Between the gripper's sliding jaw and the customer's finger we need a spacer that reaches up through the dust cover and seals it. Heights are from the robot face, radii from the central axis, in mm, jaw closed.

The sliding jaw's seat is at z 57.5, with M4 threads at radius 18 and 31. Round each, a hardened 6 mm sleeve stands up to z 59.7. The finger sits on top and has the same hole pattern, with its own 6 mm sleeves reaching 2.2 down; its M4 screws go right through to the sliding jaw.

The cover's slot is 12.2 wide with 4.4 corners, from radius 13.6 to 41.4, and the jaw travels 6 outward. A loose shim lies on the cover with its top at z 60.2. Your part goes through its window, 21.5 × 11.9 with 4.25 corners and centred at radius 24.5, and takes it along. An O-ring of 1.5 cord goes round your part and must press on it.

The finger brings 255 N radially, 80 above your top face, or 1,100 N upward. Coolant and chips are about. Yearly quantity: 1,800.

The spacer is clamped between two steel-sleeved joints, so it works mainly in compression. 7075-T6 carries that at low moving mass. It is milled from flat bar in two set-ups and hard anodised.

The lower boss is 21 × 11.4 mm with 4 mm corners, which leaves 0.4 mm all round in the slot over the full travel, and 0.25 mm in the shim's window. Above it a flange of 24.4 × 14.8 mm overhangs by 1.7 mm and covers the 1.5 mm cord. Its underside at z 61.4 leaves 1.2 mm over the shim, so the ring is squeezed by 0.3 mm.

Both faces have 6 H7 seats, 2.4 mm deep, at radius 18 and 31. They take the 2.2 mm of sleeve without bottoming, so the faces meet. Between them the hole narrows to 5.6 mm, which passes the M4 screw but not a sleeve. The top is at z 63.3, which keeps the finger's lever short.

CAD program (build123d, mm):

```python
"""Intermediate jaw."""

from build123d import *

LEAD_IN = 0.3
JAW_MID, JAW_PITCH = 24.5, 13
JAW_SCREWS = (JAW_MID - JAW_PITCH / 2, JAW_MID + JAW_PITCH / 2)
PAD_Z, BOSS_L, BOSS_W, BOSS_R = 57.5, 21, 11.4, 4
SLEEVE_D = 6
TOP_SEAT = 2.4
TOP_LEAD_IN = 0.15
FLANGE_HOLE = 5.6
FLANGE_L, FLANGE_W, FLANGE_R, FLANGE_Z, FLANGE_TOP, FLANGE_EDGE = 24.4, 14.8, 5.7, 61.4, 63.3, 1
DOWN = (Align.CENTER, Align.CENTER, Align.MAX)


def from_below(point):
    return Plane(point, x_dir=(1, 0, 0), z_dir=(0, 0, -1))


def hole(d, depth):
    Cylinder(d / 2, depth, align=DOWN, mode=Mode.SUBTRACT)


def seat(d, depth, lead_in=LEAD_IN):
    """A hole with its lead-in."""
    hole(d, depth)
    Cone(d / 2, d / 2 + lead_in, lead_in, align=DOWN, mode=Mode.SUBTRACT)


with BuildPart() as jaw:
    with BuildSketch(Plane((JAW_MID, 0, FLANGE_Z))):
        RectangleRounded(FLANGE_L, FLANGE_W, FLANGE_R)
    extrude(amount=FLANGE_TOP - FLANGE_Z)
    fillet(jaw.edges().group_by(Axis.Z)[-1], FLANGE_EDGE)
    with BuildSketch(Plane((JAW_MID, 0, PAD_Z))):
        RectangleRounded(BOSS_L, BOSS_W, BOSS_R)
    extrude(amount=FLANGE_Z - PAD_Z)
    chamfer(jaw.edges().group_by(Axis.Z)[0], LEAD_IN)
    with Locations(*((x, 0, FLANGE_TOP) for x in JAW_SCREWS)):
        seat(SLEEVE_D, TOP_SEAT, TOP_LEAD_IN)
        hole(FLANGE_HOLE, FLANGE_TOP - PAD_Z)
    with Locations(*(from_below((x, 0, PAD_Z)) for x in JAW_SCREWS)):
        seat(SLEEVE_D, TOP_SEAT)

result = jaw.part
```
